A small rotary switch on a car radio's front sets the bass in four steps, 30 degrees apart, and needs something to turn it by that can be read with the fingers alone. From the circuit board's front face, the switch body ends 4.2 mm up and its 4 mm acetal shaft ends 9.6 mm up, with a flat 1 mm off the axis from 4.7 mm upward; the panel round it has an 11.6 mm hole and lies about 9.2 mm up, and nothing may stand higher than 19 mm. The part must go on from the front after the panel is closed, in a dry cabin, and 200,000 are needed a year.

Four positions read by touch call for a bar, not a round knob. The grip is 9.6 mm long and 3.4 mm wide at its foot, tapered 6 degrees for the mould, and its top is 15.5 mm above the board. The round body below is 11 mm across, leaves 0.3 mm in the panel's hole and hides it.

It is moulded in ABS. The D-shaped bore is 3.91 mm, 0.09 mm tight on the shaft, and its flat takes the turning load. That stretches the bore by up to 2.3%, less what the acetal shaft gives, so pull-off force and cracking need a test.

A ring-shaped core from underneath leaves walls of about 1.2 mm, so the outer wall of the round body cools evenly and its outside doesn't sink. Only behind the bore's flat is the plastic 2.1 mm thick, and a sink there would give the knob play on the shaft. The grip is solid and may sink a little too. A moulding trial must show both. The underside stays 1 mm clear of the switch.

The model, in FreeCAD:

```python
"""Bass knob. The shaft's axis is z, and the circuit board's front face lies at z = 5.8."""

import math

import FreeCAD as App
import Part
from FreeCAD import Vector

BASS_R = 5.5
KNOB_TIGHT = 0.09


def turn(*profile):
    """A solid of revolution about z, from (radius, z)."""
    points = [Vector(r, 0, z) for r, z in profile]
    face = Part.Face(Part.makePolygon(points + points[:1]))
    return face.revolve(Vector(0, 0, 0), Vector(0, 0, 1), 360)


def d_shaft(d, flat, depth):
    r = d / 2
    x = math.sqrt(r**2 - flat**2)
    a, b = Vector(-x, flat, 11), Vector(x, flat, 11)
    arc = Part.Arc(a, Vector(0, -r, 11), b).toShape()
    wire = Part.Wire([arc, Part.LineSegment(b, a).toShape()])
    return Part.Face(wire).extrude(Vector(0, 0, depth))


def grip_section(z, r):
    """The grip's outline at z, with corners of radius r about fixed centres."""
    x = 3.4 / 2 - 1.2
    y = BASS_R - 0.7 - 1.2
    corners = [Vector(-x, -y, z), Vector(x, -y, z), Vector(x, y, z), Vector(-x, y, z)]
    return Part.makePolygon(corners + corners[:1]).makeOffset2D(r)


def edges_at(shape, z):
    """The edges that lie level at z."""
    return [e for e in shape.Edges if all(abs(v.Z - z) < 0.001 for v in e.Vertexes)]


body = turn((0, 11), (BASS_R, 11), (BASS_R - 0.1, 16.8), (0, 17))
body = body.makeFillet(0.8, edges_at(body, 16.8))

inset = 4.8 * math.tan(math.radians(6))
grip = Part.makeLoft(
    [grip_section(16.5, 1.2), grip_section(16.5 + 4.8, 1.2 - inset)], True, True
)
grip = grip.makeFillet(0.5, edges_at(grip, 16.5 + 4.8))

result = (
    body.fuse(grip)
    .cut(turn((3.1, 11), (4.3, 11), (4.2, 15.4), (3.2, 15.4)))  # all underneath
    .cut(d_shaft(4 - KNOB_TIGHT, 1, 4.4))
    .removeSplitter()
)
Part.show(result)
```
